This indoor body of a cat flap carries all its other pieces; x runs from the centreline, y from the bottom edge, z from the door's face into the room. The flap turns on 6 mm pivots at y 168, z 28 in an opening 142.6 mm wide, y 37.5 to 173, where a tunnel joins from behind; a 210 mm square rear cover meets the body at z 6, with screws at (±80, 19) and (±89, 191) and M4 nuts at (±94.5, 105), and a motor cradle at z 26.5 has screws at (-57, 28), (-14, 28) and (65, 15). Catches turn at (79, 30.5) and (52.5, 30.5) and rise at x 0 beside a 12 x 6 x 3 mm magnet, a 28.5 mm dial sits at (-32, 26.5), a 148 mm wide battery tray at y 190, and an antenna coil circles the approach at z 42 to 57, on a former that ends at z 59. Two lenses, 8.4 x 19 mm, plug the opening's roof at x ±30, z 28, a 144 mm wide battery cover clips in above y 198.5, and a 3 mm lamp shines out at (60, 193); 100,000 a year, pushed with 38 N at the catch.

So many neighbours in one body call for a moulding, and indoors ABS is enough. I draw it along z, so that sockets, bosses, rails and catch pins all open to the back and the visible front has no seam. Walls are 2 mm and the outside tapers 2.5 degrees.

The coil needs a place round the cat's approach that nobody sees. I give the hood two walls, closed at the front, at z 67 to 77, and open behind, and the coil slides in between them.

The pivots get half-round sockets, so the flap is laid in from behind and the tunnel closes the other halves. Two tongues just below them carry the tunnel. Bosses are 6.2 mm with 2.4 mm pilot holes for tapping screws. The catch rises in a notch, which weakens the sill, so cheeks about 2 mm thick tie the magnet's bridge to the face. Ribs stand behind each nut, to hold it when the mounting screw is started.

The part in FreeCAD (millimetres):

```python
"""Housing."""

import math

import FreeCAD as App
import Part
from FreeCAD import Vector

WALL = 2
RIB = 1.4
PLAY = 0.3
DRAFT = 0.6
BOTH = (-1, 1)
SIZE, CORNER, TAPER = 210, 30, 2.5
MIDDLE = SIZE / 2
SEAM, FLAP, BROW, BROW_R, FACE, NOSE, NOSE_LEAN = 6, 28, 35.5, 1500, 41, 77, 3
CROWN, CROWN_R, HOOD_R, EDGE_R, BLEND = 193.5, 700, 27, 2.5, 0.1
MOUTH, ROOT_SIDE, ROOT_FLOOR, ROOT_BLEND = 10, 15, 11, 3
HALF, SILL, ROOF, SILL_R, ROOF_R = 71.3, 37.5, 173, 17, 1.5
BAY, BAY_LIP, NAIL_SLOT, LAMP = 72, 198.5, (24, 0.7), (60, 193)
CORNER_SCREWS = [([(s * x, y) for s in BOTH], end) for x, y, end in ((80, 19, 24), (89, 191, 19))]  # pairs, and where their bosses end
BOSS_D = 6.2
PILOT = 2.4
KEY_Y = 157
KEY = (8, 6)
FORMER = (40, 59)
MOUNT_X = 94.5
FRAME_RIB_Y = 45
NUT_T = 3.2
NUT_RIBS, LEAD_X = [MIDDLE + s * 3.15 for s in BOTH], 81
HINGE = 168
PIVOT_D = 6
FLAP_T = 7
MAGNET = (12, 3, 6)  # magnetised along the flap's edge, the opposite way to its mate in the flap, so that they pull from 15 mm off
SLOT_HALF = 6.5
BRIDGE_LOW = 33.5
BRIDGE_HALF = 7.4
ARM_T = 3
ARM_TOP = 26.5
PIN_D = 4
CHEEK = 2.2
ENTRY = dict(pivot=(79, 30.5), cam=40, spring=54, layer=37.2, gap=0.9)  # indoor catch
EXIT = dict(pivot=(52.5, 30.5), cam=20.5, spring=34, layer=33.7, gap=0.3)  # outdoor catch
LEDGE = 12
CRADLE, CRADLE_SCREWS = FLAP - FLAP_T / 2, [(-57, 28), (-14, 28), (65, 15)]
STRIKE = FLAP_T / 2 + 0.4
TIP = FLAP_T / 2 + 1.2  # the catches' faces, which rise clear of a flap that a draught holds off centre
DIAL = (-32, 26.5)
DIAL_R = 14.25
TRAY_Z = 190.2
EYE_X = 30
LENS = (8.4, 19)
LENS_SEAT = 175.5
LENS_T = 1.3


def lean(length, angle=DRAFT):
    return length * math.tan(math.radians(angle))


def line(start, end):
    return Part.LineSegment(start, end).toShape()


def arc(start, centre, end):
    """The shorter arc from start to end."""
    middle = centre + (start + end - centre * 2).normalize() * (start - centre).Length
    return Part.Arc(start, middle, end).toShape()


def frustum(near, z0, far, z1):
    """The solid between one outline at z0 and another at z1."""
    return Part.makeLoft([near.translated(Vector(0, 0, z0)), far.translated(Vector(0, 0, z1))], True, True)


def rectangle(x0, x1, y0, y1):
    return Part.makePolygon([Vector(x0, y0), Vector(x1, y0), Vector(x1, y1), Vector(x0, y1), Vector(x0, y0)])


def bar(x0, x1, y0, y1, z0, z1, draft=DRAFT):
    """A bar drawn out from z0 to z1, its walls leaning in by the draft."""
    x0, x1 = sorted((x0, x1))
    y0, y1 = sorted((y0, y1))
    inset = lean(abs(z1 - z0), draft)
    return frustum(
        rectangle(x0, x1, y0, y1), z0, rectangle(x0 + inset, x1 - inset, y0 + inset, y1 - inset), z1
    )


def discs(places, d, z0, z1, draft=DRAFT):
    ends = [(z0, d / 2), (z1, d / 2 - lean(abs(z1 - z0), draft))]
    (low, low_r), (high, high_r) = sorted(ends)
    # The seams face +y, where the flap's opening swallows those of the dial
    return [
        Part.makeCone(low_r, high_r, high - low, Vector(x, y, low)).rotated(Vector(x, y, 0), Vector(0, 0, 1), 90)
        for x, y in places
    ]


def rounded(half, y0, y1, r0, r1):
    """A rectangle with corners of radius r0 at y0 and r1 at y1."""
    points = [
        Vector(r0 - half, y0),
        Vector(half - r0, y0),
        Vector(half, y0 + r0),
        Vector(half, y1 - r1),
        Vector(half - r1, y1),
        Vector(r1 - half, y1),
        Vector(-half, y1 - r1),
        Vector(-half, y0 + r0),
    ]
    centres = [
        Vector(half - r0, y0 + r0),
        Vector(half - r1, y1 - r1),
        Vector(r1 - half, y1 - r1),
        Vector(r0 - half, y0 + r0),
    ]
    edges = []
    for i, centre in enumerate(centres):
        start, bend, end = points[2 * i], points[2 * i + 1], points[(2 * i + 2) % 8]
        edges += [line(start, bend), arc(bend, centre, end)]
    return Part.Wire(edges)


def outline(inset=0):
    return rounded(MIDDLE - inset, inset, SIZE - inset, CORNER - inset, CORNER - inset)


def hood_outline(inset=0, side=None):
    half = MIDDLE - (side or inset)
    crown_r, hood_r, corner = CROWN_R - inset, HOOD_R - inset, CORNER - inset
    # Centre of the upper corner's arc, and where that arc meets the crown
    low = CROWN - CROWN_R
    x = half - hood_r
    rise = math.sqrt((crown_r - hood_r) ** 2 - x**2)
    grow = crown_r / (crown_r - hood_r)
    meet_x, meet_y = x * grow, low + rise * grow
    p = [
        Vector(corner - half, inset),
        Vector(half - corner, inset),
        Vector(half, inset + corner),
        Vector(half, low + rise),
        Vector(meet_x, meet_y),
        Vector(-meet_x, meet_y),
        Vector(-half, low + rise),
        Vector(-half, inset + corner),
    ]
    return Part.Wire([
        line(p[0], p[1]),
        arc(p[1], Vector(half - corner, inset + corner), p[2]),
        line(p[2], p[3]),
        arc(p[3], Vector(x, low + rise), p[4]),
        arc(p[4], Vector(0, low), p[5]),
        arc(p[5], Vector(-x, low + rise), p[6]),
        line(p[6], p[7]),
        arc(p[7], Vector(corner - half, inset + corner), p[0]),
    ])


def opening(grow=0):
    return rounded(HALF + grow, SILL - grow, ROOF + grow, SILL_R + grow, ROOF_R + grow)


def skin(z):
    """How far the housing's outside at depth z lies inside its outline at the seam."""
    return lean(z - SEAM, TAPER)


def beyond_nose(back=0):
    """All that lies before the hood's front, which leans back toward the top."""
    block = Part.makeBox(3 * SIZE, 3 * SIZE, SIZE, Vector(-1.5 * SIZE, -1.5 * SIZE, 0))
    return block.rotated(Vector(0, 0, 0), Vector(1, 0, 0), -NOSE_LEAN).translated(Vector(0, 0, NOSE - back))


def hood_mouth(wall=0):
    """The room inside the hood, or with a wall the lining round it."""
    root = hood_outline(ROOT_FLOOR - wall, ROOT_SIDE - wall)
    mouth = frustum(root, FACE - wall, hood_outline(MOUTH - wall), NOSE + 1)
    floor = min(mouth.Faces, key=lambda face: face.CenterOfMass.z)
    return mouth.makeFillet(ROOT_BLEND + wall, floor.Edges)


def brow(back=0):
    """The bowed front above the hood, and all that lies behind it."""
    end = BROW - BROW_R + math.sqrt((BROW_R - back) ** 2 - SIZE**2)
    # Starts at mid-height, within the hood
    a, b = Vector(-SIZE, MIDDLE, 0), Vector(SIZE, MIDDLE, 0)
    c, d = Vector(SIZE, MIDDLE, end), Vector(-SIZE, MIDDLE, end)
    bow = Part.Arc(c, Vector(0, MIDDLE, BROW - back), d).toShape()
    return Part.Face(Part.Wire([line(a, b), line(b, c), bow, line(d, a)])).extrude(Vector(0, SIZE + 1 - MIDDLE, 0))


def bay_opening():
    half, low = BAY + lean(BROW), BAY_LIP - lean(BROW)
    bay = bar(-half, half, low, SIZE + 1, 0, BROW + 1)
    # for a fingernail under the cover
    return bay.fuse(bar(-NAIL_SLOT[0] / 2, NAIL_SLOT[0] / 2, low - NAIL_SLOT[1], SIZE, 0, BROW + 1))


def catch_notch():
    return bar(-SLOT_HALF - 0.5, SLOT_HALF + 0.5, BRIDGE_LOW - 0.5, SILL + 5, FACE + 0.1, FLAP + TIP - PLAY, 3)


def dial_bore():
    return discs([DIAL], 2 * (DIAL_R + PLAY + 0.1), FLAP, FACE + 1.5)


def pivot_socket(s):
    """Housing and tunnel each have half of these."""
    x = min(s * (HALF - 1), s * (HALF + 5))
    socket = Part.makeCylinder(PIVOT_D / 2 + 0.2, 6)
    return socket.rotated(Vector(0, 0, 0), Vector(0, 1, 0), 90).translated(Vector(x, HINGE, FLAP))


def lens_slot(s):
    half = (LENS[0] + PLAY) / 2
    return bar(s * EYE_X - half, s * EYE_X + half, ROOF - 2, ROOF + 4, FLAP, FLAP + (LENS[1] + PLAY) / 2, TAPER)


def tunnel_key(s, width):
    """Tongue of the housing that carries the tunnel just under the pivot"""
    x = s * (HALF + WALL / 2)
    return bar(x - width / 2, x + width / 2, KEY_Y - KEY[0] / 2, KEY_Y + KEY[0] / 2, FLAP, FLAP - KEY[1], 3)


def in_nose(y):
    return NOSE - lean(y, NOSE_LEAN) - WALL


def make_housing():
    back, under = FACE - WALL, FACE - 0.2
    (lower, lower_end), (upper, upper_end) = CORNER_SCREWS
    bosses = [(lower, under, lower_end), (upper, BROW - 3.5, upper_end), (CRADLE_SCREWS, under, CRADLE + WALL)]

    housing = frustum(outline(), SEAM, outline(skin(FACE)), FACE).common(brow())
    front = max(housing.Faces, key=lambda face: face.CenterOfMass.z)
    housing = housing.makeFillet(EDGE_R, [edge for edge in front.Edges if edge.CenterOfMass.y > MIDDLE + 1])
    hood = frustum(hood_outline(-BLEND), SEAM, hood_outline(skin(NOSE + 1) - BLEND), NOSE + 1).common(
        frustum(outline(), SEAM, outline(skin(NOSE + 1)), NOSE + 1)
    )
    room = (
        frustum(outline(WALL), SEAM, outline(WALL + skin(FACE)), FACE)
        .common(brow(WALL))
        .fuse(frustum(hood_outline(WALL), SEAM, hood_outline(WALL + skin(NOSE)), NOSE))
        .cut(beyond_nose(WALL + 0.5))
        .removeSplitter()
    )
    housing = housing.fuse(hood).removeSplitter().cut(room)

    # The hood's lining leaves a slot for the indoor coil
    housing = housing.fuse(hood_mouth(WALL))

    # Ribs back each nut on two sides and fence its screw; the motors' leads lie in a slot
    ribs = []
    for s in BOTH:
        for y in NUT_RIBS:
            ribs.append(
                bar(
                    s * (HALF + WALL - 0.1), s * (MOUNT_X + 1.5), y - 1.05, y + 1.05,
                    in_nose(MIDDLE), WALL + NUT_T + PLAY, 0.5,
                )
            )
    housing = housing.fuse(ribs)
    housing = housing.cut(bar(LEAD_X - 1.35, LEAD_X + 1.35, MIDDLE - 6, MIDDLE + 6, WALL, 2 * SEAM, 1))
    housing = housing.cut(hood_mouth()).cut(beyond_nose()).removeSplitter()
    rim = max(housing.Faces, key=lambda face: face.CenterOfMass.z)
    housing = housing.makeFillet(EDGE_R, rim.Edges)

    added = []
    for y in (MIDDLE - FRAME_RIB_Y, MIDDLE + FRAME_RIB_Y):  # stops for the coil's former
        for s in BOTH:
            x = s * (SIZE - 14.4) / 2
            added.append(bar(x - 3.5, x + 3.5, y - RIB / 2, y + RIB / 2, in_nose(y), FORMER[1] + 0.1))

    # Bosses for the rear cover and the cradle
    for places, root, end in bosses:
        added += discs(places, BOSS_D, root, end)
    housing = housing.fuse(added)

    # Pins and spring ledges of the catches
    added = []
    for lock in (ENTRY, EXIT):
        x, end = lock["spring"], FLAP + STRIKE - PLAY
        added.append(bar(x - 3.4, x + 3.4, LEDGE - 1.5, LEDGE, under, end))
        for s in BOTH:
            added.append(bar(x + s * 2, x + s * 3.4, LEDGE - 1.5, LEDGE + 1.6, under, end))
        added += discs([lock["pivot"]], PIN_D + 0.1, under, CRADLE + 0.5, 0.5)
    end = EXIT["layer"] + ARM_T / 2 + PLAY
    x, y = EXIT["pivot"]
    half = (PIN_D + 3.5) / 2
    added += [
        bar(x - half, x + half, y - 0.6, y + 0.6, under, end, 0),
        bar(EXIT["spring"] - 2.5, EXIT["spring"] + 2.5, LEDGE - 1, LEDGE + 1.2, under, end, 0),
        # stops the indoor arm's rise, and backs the outdoor arm
        bar(SLOT_HALF + 2, SLOT_HALF + 2 + RIB, ARM_TOP, SILL - 1, under, end, 0),
    ]
    housing = housing.fuse(added)

    # Reveal round the flap, collar round the dial, and ribs that centre the tunnel and key the lenses
    housing = housing.fuse(
        frustum(opening(WALL + skin(SEAM + back + 1 - FLAP)), back + 1, opening(WALL), FLAP)
    ).fuse(discs([DIAL], 2 * (DIAL_R + WALL), under, FLAP + STRIKE))
    for s in BOTH:
        added = []
        for y in (MIDDLE - FRAME_RIB_Y, *NUT_RIBS, MIDDLE + FRAME_RIB_Y):
            added.append(bar(s * (HALF + 1), s * (HALF + 8), y - 0.8, y + 0.8, back + 1, FLAP))
        added.append(
            bar(s * (EYE_X + 6.4), s * (EYE_X + 6.4 + RIB), ROOF + 1, LENS_SEAT + LENS_T, back + 1, FLAP)
        )
        for y in (MIDDLE - FRAME_RIB_Y, MIDDLE + FRAME_RIB_Y):
            added.append(bar(s * (HALF + WALL + 0.1), s * (HALF + 9), y - 0.8, y + 0.8, back + 1, FLAP - 6))
        # Rails for the battery carrier; the cover's clips slide down the bay's ends and catch under the upper ones
        added += [
            bar(s * (BAY + 2), s * (BAY + 3.7), TRAY_Z - 1, BAY_LIP + 1, BROW - 3, SEAM, 0.5),
            bar(s * (BAY - 3), s * (BAY + 3.7), TRAY_Z - 1.7, TRAY_Z - 0.05, BROW - 3, SEAM, 0.5),
            bar(s * BAY, s * (BAY + 3.7), BAY_LIP, BAY_LIP + 1.7, BROW - 3, SEAM, 0.5),
            bar(s * BAY, s * (BAY + 1.7), BAY_LIP, SIZE - 1.6, BROW - 3, SEAM, 0.5),
        ]
        housing = housing.fuse(added)
    housing = housing.cut(frustum(opening(skin(SEAM + FACE - FLAP)), FACE, opening(), FLAP)).removeSplitter()
    around = App.BoundBox(-HALF - 2, SILL - 2, FACE - 0.1, HALF + 2, ROOF + 2, FACE + 0.1)
    housing = housing.makeFillet(1.5, [edge for edge in housing.Edges if around.isInside(edge.BoundBox)])
    housing = housing.fuse([tunnel_key(s, WALL) for s in BOTH])

    # Bridge between the catches, with the closing magnet under it; cheeks beside the notch tie it to the face
    housing = (
        housing.fuse(
            bar(-SLOT_HALF - CHEEK, SLOT_HALF + CHEEK, BRIDGE_LOW - 0.1, SILL - 1, back + 1, FLAP + TIP - PLAY)
        )
        .fuse(
            bar(-BRIDGE_HALF, BRIDGE_HALF, BRIDGE_LOW, SILL + 0.04, FLAP + TIP - PLAY, FLAP - STRIKE + PLAY)
        )
        .cut(
            bar(
                -MAGNET[0] / 2 - 0.15, MAGNET[0] / 2 + 0.15, BRIDGE_LOW - 1, BRIDGE_LOW + MAGNET[1] + 0.1,
                FLAP - STRIKE, FLAP - STRIKE + PLAY + MAGNET[2],
            )
        )
    )
    housing = housing.cut(catch_notch()).cut(dial_bore()).cut(bay_opening())
    for s in BOTH:
        housing = housing.cut(pivot_socket(s)).cut(lens_slot(s))
    housing = housing.cut(Part.makeCylinder(2.8 / 2, 4, Vector(LAMP[0], LAMP[1], BROW - 4)))
    for places, root, end in bosses:
        housing = housing.cut(discs(places, PILOT, end, min(back, root - 1), 0.5))

    # Ticks beside the dial
    for s in BOTH:
        x = DIAL[0] + s * (DIAL_R + 4.5)
        housing = housing.cut(bar(x - 2, x + 2, DIAL[1] - 0.5, DIAL[1] + 0.5, FACE, FACE - 0.3, 0))
    return housing.removeSplitter()


result = make_housing()
Part.show(result)
```
